- Softens the end of stroke of an air piston. One sits on each face, so 10,000 a year are needed.
- Datum: the flat face of the piston's rim, on which the part lies.
- Piston hub: 60 mm across, 3.2 mm high. At its foot is a groove 2 mm wide with a 58.6 mm root.
- Cover: a flat floor inside a 93 mm rim, cut by four channels. The part must touch it 1 mm before the hub does.
- Energy: 2.1 J at each landing, with up to 7,854 N of thrust behind it.
- It must stay on the piston in moving air and be replaceable by hand.
- Surroundings: greased compressed air, −20 to +80 °C.

The hub's height plus 1 mm of travel fixes the ring at 4.2 mm high, so a full landing squeezes it by 24%. That calls for an elastomer. TPU is tough and can be injection-moulded complete, without trimming a cut ring.

The ring is 78 mm outside and 61 mm inside. Stopping 2.1 J in 1 mm takes 2,100 N on average; with the thrust, the mean is about 10,000 N on some 1,460 mm² between the channels in the cover's floor, or 6.8 MPa. The ring's force rises from zero, so at the full 1 mm it must reach roughly twice the mean: 20,000 N, or 14 MPa. Whether the chosen grade gives that force is to be tested.

An inner bead, 1.8 mm thick, snaps into the groove. It stretches 2.4% to pass the 60 mm hub, so no adhesive is needed. Above the bead, 0.5 mm of space lets the ring bulge inward.

The back is flat and forms the parting face. Both walls lean 3° for release.

CAD program (FreeCAD, mm):

```python
"""Buffer. Polyurethane ring that lies on the piston's rim at z = 0; its bead snaps over the hub."""

import math
import FreeCAD as App
import Part
from FreeCAD import Vector

STROKE = 25
BARREL_L = 24 + STROKE
COVER_T = 21.5
BODY_L = BARREL_L + 2 * COVER_T
LEAD_IN = 0.5
FLOOR_Z = 22.5  # the chamber's floor, on which the buffers land
PISTON_HALF = (BODY_L - 2 * FLOOR_Z - STROKE) / 2  # over the buffers
RIM_HALF = 6.8
SIDE_PLAY = 0.2  # of the bead in its groove
BUFFER_D, BUFFER_ID, BUFFER_DRAFT = 78, 61, 3
BEAD_ID, BEAD_GROOVE_W = 58.6, 2  # the buffer's bead snaps behind the rim of the hub


def tan(degrees):
    return math.tan(math.radians(degrees))


height, bead = PISTON_HALF - RIM_HALF, BEAD_GROOVE_W - SIDE_PLAY
outer, inner, lean = BUFFER_D / 2, BUFFER_ID / 2, tan(BUFFER_DRAFT)
points = [
    (BEAD_ID / 2, 0),
    (outer, 0),
    (outer - height * lean, height),
    (inner + (height - bead) * lean, height),
    (inner, bead),
    (BEAD_ID / 2, bead),
]
section = Part.Face(Part.makePolygon([Vector(x, 0, z) for x, z in points + points[:1]]))
buffer = section.revolve(Vector(0, 0, 0), Vector(0, 0, 1), 360)
top_edges = [e for e in buffer.Edges if e.BoundBox.ZMin > height - 0.01]
buffer = buffer.makeFillet(LEAD_IN, top_edges)

result = buffer
Part.show(result)
```
